Behind a moving bridge, about 2 kg of cable band and leads must lie on a shelf and roll along it. Take x from the bridge's middle, y back from its centre plane, and height from the two supports' tops. These are at x ±381 mm and end at y 146, with M4 threads at y 96 and 108. The band is 41 mm wide, centred on y 116, and is clamped by M3 screws at x -7 and 27, y 91 and 141. Bridge fittings reach back to y 78.5. At the left, leads must cross a rail that starts at x -440 and stands 1.5 mm higher than the supports; a carriage there fills y up to 86. As the bridge moves, both ends of the tray pass over stops, which start at x ±403 and rise to 18 mm below the supports' tops. Granite beams start at x ±428 and rise to 14 mm below them. The tray also needs an M4 earth point. The yearly quantity is 50.

The supports are 762 mm apart, so a flat strip would sag more than 20 mm under 20 N. I bend both long edges of a 2.28 mm 5052 sheet, the front one up and the rear one down. Opposed flanges let the tray sway a little sideways as it bends, but it is still about forty times as stiff, and the sag falls to about 0.5 mm.

The tray is 840 mm long between its ends and runs from y 79 to 154. The front flange stops 0.5 mm behind the bridge's fittings. The rear one hangs down behind the supports, to 16.3 mm below their tops. It passes 1.7 mm above the stops, so it can't be made deeper, and its ends stay 8 mm inside the granite beams.

At the left end a 45 mm tongue rises at 10 degrees. It clears the rail's near edge by almost 2 mm and carries the leads over it. The tongue begins at y 90, so it passes 4 mm behind the carriage. Laser cutting makes all holes in the flat; those for the supports are 4.8 mm.

The model, in CadQuery:

```python
"""X cable tray."""

import math
import cadquery as cq

METRIC = {3: (0.5, 3.4, 6.5, 5.5, 2.5), 4: (0.7, 4.5, 8, 7, 3), 5: (0.8, 5.5, 9.5, 8.5, 4), 6: (1, 6.6, 11, 10, 5), 8: (1.25, 9, 15, 13, 6), 10: (1.5, 11, 18, 16, 8)}
BEAM_L = 840
SHEET = 2.28
BAND_Y = 116
CLAMP_SCREW = 25
BRIDGE_CLAMP = (50, 18, 12.9, (-17, 17))
BRIDGE_CLAMP_X = 10
X_TRAY_Y = (79, 154)
TRAY_ARM_X = 381
RAMP_L, RAMP = 45, 10  # the tray's left end lifts the leads over the rail
RAMP_Y = (90, 144)
FLANGE_UP, FLANGE_DOWN = 9, 14
X_TRAY_SCREWS = (96, 108)
X_TRAY_EARTH = (396, 138)


def ray(r, share=1):
    """A point on the ramp's bend, at radius r and a share of its angle."""
    a = math.radians(RAMP * share)
    return (-r * math.sin(a), -r * math.cos(a))


def clamp_screws(clamp, x=0, y=0, across=False):
    points = [(s * CLAMP_SCREW, along) for s in (-1, 1) for along in clamp[3]]
    return [(x + v, y + u) if across else (x + u, y + v) for u, v in points]


# The sheet with its underside on z = 0, and its two long flanges
tray = (
    cq.Workplane("YZ")
    .moveTo(X_TRAY_Y[0], 2 * SHEET + FLANGE_UP)
    .line(0, -FLANGE_UP)
    .tangentArcPoint((2 * SHEET, -2 * SHEET))
    .lineTo(X_TRAY_Y[1] - 2 * SHEET, 0)
    .tangentArcPoint((SHEET, -SHEET))
    .line(0, -FLANGE_DOWN)
    .line(SHEET, 0)
    .line(0, FLANGE_DOWN)
    .tangentArcPoint((-2 * SHEET, 2 * SHEET))
    .lineTo(X_TRAY_Y[0] + 2 * SHEET, SHEET)
    .tangentArcPoint((-SHEET, SHEET))
    .line(0, FLANGE_UP)
    .close()
    .extrude(BEAM_L / 2, both=True)
)

# The ramp, drawn from the centre of its bend
leg = (-RAMP_L * math.cos(math.radians(RAMP)), RAMP_L * math.sin(math.radians(RAMP)))
ramp = (
    cq.Workplane("XZ", origin=(-BEAM_L / 2, sum(RAMP_Y) / 2, 2 * SHEET))
    .moveTo(0, -SHEET)
    .threePointArc(ray(SHEET, 0.5), ray(SHEET))
    .line(*leg)
    .line(*ray(SHEET))
    .lineTo(*ray(2 * SHEET))
    .threePointArc(ray(2 * SHEET, 0.5), (0, -2 * SHEET))
    .close()
    .extrude((RAMP_Y[1] - RAMP_Y[0]) / 2, both=True)
)
tray = tray.union(ramp)

holes = (
    cq.Workplane("XY")
    .pushPoints([(s * TRAY_ARM_X, y) for s in (-1, 1) for y in X_TRAY_SCREWS])
    .circle(4.8 / 2)
    .extrude(SHEET)
    .pushPoints(clamp_screws(BRIDGE_CLAMP, BRIDGE_CLAMP_X, BAND_Y, across=True))
    .circle(METRIC[3][1] / 2)
    .extrude(SHEET)
    .pushPoints([X_TRAY_EARTH])
    .circle(METRIC[4][1] / 2)
    .extrude(SHEET)
)

result = tray.cut(holes)
```
